Behind the robot's X beam is an open channel, 68 mm high, in which a motor cable lies. This part closes it against fingers and dropped screws.

The beam is 672 mm long and 104 mm high. Above and below the opening it has flat lands 18 mm wide, with M3 threads 42 mm from the centreline at 36, 291 and 546 mm from the idler end.

At the other end a separate hood covers the motor. Its end wall stands 561 mm from the idler end and stops 2.2 mm behind the lands; its feet lie on the lands from 563.4 mm onward. A dropped screw must find no way in between the two.

There is no load beyond a hand leaning on it. It comes off for service. We make 200 a year.

Nothing here calls for depth or stiffening: the lands support the cover along both long edges, and the free span is only 68 mm. A flat sheet of 1.2 mm DC01, laser-cut and painted, is enough and needs no bending.

It measures 561 x 102 mm, 1 mm inside the beam's edges at top, bottom and idler end, so a small error in the cut doesn't overhang. Its corners are rounded to 2 mm.

At the motor end it reaches 1 mm in under the hood's end wall. Only a 1 mm slit remains between sheet and wall, too narrow for a screw, and there are still 1.4 mm to the hood's feet. The hood can come off alone.

Six 3.4 mm holes match the beam's threads.

The model, in build123d:

```python
"""Beam back cover.

Origin: on the beam's centreline, at the middle of its length. x runs toward the motor end, so the idler end is at x = -336.
The lands are at z = -71, and the cover's outside faces -z.
"""

from typing import NamedTuple
from build123d import *

RIGHT = (1, 0, 0)
BACK = (0, 1, 0)
UP = (0, 0, 1)
DOWN = (0, 0, -1)
HERE = Location()
CUT = Mode.SUBTRACT
CLEARANCE = {3: 3.4, 4: 4.5, 5: 5.5, 6: 6.6, 8: 9}
COUNTERBORE = {3: 6, 4: 8, 5: 9.5, 6: 11, 8: 14}


class Screws(NamedTuple):
    """Like screws: their standard size, the thickness they clamp, the way their heads point and where the heads bear."""

    size: str
    grip: float
    out: tuple
    points: list

    @property
    def d(self):
        return int(self.size.split("M")[1].split("x")[0])

    @property
    def length(self):
        return int(self.size.split("x")[1])

    def seats(self, frame=HERE):
        return [frame * Location(Plane(p, z_dir=self.out)) for p in self.points]

    def nut_seats(self, frame=HERE, sheet=0):
        return [seat * Pos(0, 0, -self.grip - sheet) * Rot(180, 0, 0) for seat in self.seats(frame)]


def grid(xs, ys, zs):
    return [(x, y, z) for x in xs for y in ys for z in zs]


def both(value, middle=0):
    return (middle - value, middle + value)


BASE_HALF = 336
COVER_T = 1.2
BEAM_HALF = 52
BEAM_BACK = -71
HOOD_SPAN = (225, 335)
BACK_COVER_SCREWS = Screws("ISO7380 M3x8", COVER_T, DOWN, grid((-300, -45, 210), both(42), [BEAM_BACK - COVER_T]))


def rounds(d, places, span, mode=Mode.ADD):
    """A cylinder on the z axis of each place, between the two heights of span."""
    with Locations([place * Pos(0, 0, sum(span) / 2) for place in places]):
        Cylinder(d / 2, abs(span[1] - span[0]), mode=mode)


def outline(points):
    """A sketch through corners (a, b), or (a, b, radius) where they are rounded."""
    with BuildSketch() as sketch:
        with BuildLine():
            Polyline([p[:2] for p in points], close=True)
        make_face()
        for a, b, radius in (p for p in points if len(p) > 2 and p[2]):
            fillet(sketch.vertices().sort_by_distance((a, b, 0))[0], radius)
    return sketch.sketch


def oblong(a, b, r=0):
    return [(a[0], b[0], r), (a[1], b[0], r), (a[1], b[1], r), (a[0], b[1], r)]


def prism(axis, span, points, mode=Mode.ADD):
    """An outline in (y, z), (x, z) or (x, y), extruded along X, Y or Z over span."""
    plane, way = {"X": (Plane.YZ, RIGHT), "Y": (Plane.XZ, BACK), "Z": (Plane.XY, UP)}[axis]
    extrude(Pos(Vector(way) * min(span)) * (plane * outline(points)), abs(span[1] - span[0]), dir=way, mode=mode)


def seats_of(screws, frames, within):
    return [seat for frame in frames or [within] for seat in screws.seats(within.inverse() * frame)]


def clear(screws, *frames, sink=0, within=HERE):
    """Clearance holes for screws that stand in frames, in a part that stands within its own; sink counterbores them."""
    seats = seats_of(screws, frames, within)
    rounds(CLEARANCE[screws.d], seats, (-screws.grip, 0), CUT)
    if sink:
        rounds(COUNTERBORE[screws.d], seats, (0, sink), CUT)
    if screws.size.startswith("ISO10642"):
        depth = 0.62 * screws.d
        with Locations([seat * Pos(0, 0, -depth / 2) for seat in seats]):
            Cone(screws.d / 2, screws.d / 2 + depth, depth, mode=CUT)


with BuildPart() as part:
    prism("Z", (BEAM_BACK - COVER_T, BEAM_BACK), oblong((1 - BASE_HALF, HOOD_SPAN[0] + 1), both(BEAM_HALF - 1), 2))
    clear(BACK_COVER_SCREWS)

result = part.part
```
